- Holds a guide roller against the web beside a welding carriage; one bar at each end of the carriage.
- Datum: the outer end of the guide block that the bar slides in; x toward the web.
- Block: 40 mm long, with a 10.1 mm square groove. An M4 wing screw presses on the bar's side.
- The bar's outer end must reach from x 10 mm, where the bracket meets the carriage's spatter shield, to x 96 mm, with the block still filled.
- A roller bracket, 4 mm thick, sits flat on that end under an M5 x 16 screw and a 1 mm washer.
- Load: up to 100 N along the bar, at the roller, as much as 51 mm below the bar's axis.
- Spatter; moved by hand at each set-up.
- 800 a year.

The length is a sum: 96 mm of reach and 40 mm in the block make 136 mm. A shorter bar would leave the block partly empty at full reach and rock under the wing screw.

The groove asks for a 10 mm square, which is a stock size of bright drawn bar. Its faces are already smooth and true enough to slide, so I only saw it, tap one end and zinc plate it. A square bar can't turn in its block; the bracket on its end is kept upright by the screw's grip.

The roller pushes well below the bar's axis, so it bends the bar: 100 N x 51 mm = 5.1 N m. At the tapped end the section modulus is about 160 mm³, which gives 32 MPa, and mild steel is ample. The M5 thread is 14 mm deep; the screw uses 11 mm of it.

CAD program (FreeCAD, mm):

```python
"""Guide bar. The origin is on its axis at the tapped outer end, not at the guide block; x toward the web."""

from math import radians, tan
import FreeCAD as App
import Part
from FreeCAD import Vector

PITCH = {3: 0.5, 4: 0.7, 5: 0.8, 6: 1.0, 8: 1.25, 10: 1.5}
TAP_DRILL = {3: 2.5, 4: 3.3, 5: 4.2, 6: 5.0, 8: 6.8, 10: 8.5}
BAR = 10
BAR_L = 136
BAR_TAP = 14
PX = Vector(1, 0, 0)


def drilled(shape, place, normal, d, depth, point=False):
    shape = shape.cut(Part.makeCylinder(d / 2, depth, place, -normal))
    if point:
        bottom = place - normal * depth
        shape = shape.cut(Part.makeCone(d / 2, 0, d / 2 / tan(radians(59)), bottom, -normal))
    return shape


def tapped(shape, place, normal, size, depth):
    """A blind thread, drilled three pitches deeper."""
    shape = drilled(shape, place, normal, size, depth)
    return drilled(shape, place, normal, TAP_DRILL[size], depth + 3 * PITCH[size], point=True)


bar = Part.makeBox(BAR_L, BAR, BAR, Vector(-BAR_L, -BAR / 2, -BAR / 2))
bar = tapped(bar, Vector(0, 0, 0), PX, 5, BAR_TAP)

result = bar.removeSplitter()
Part.show(result)
```
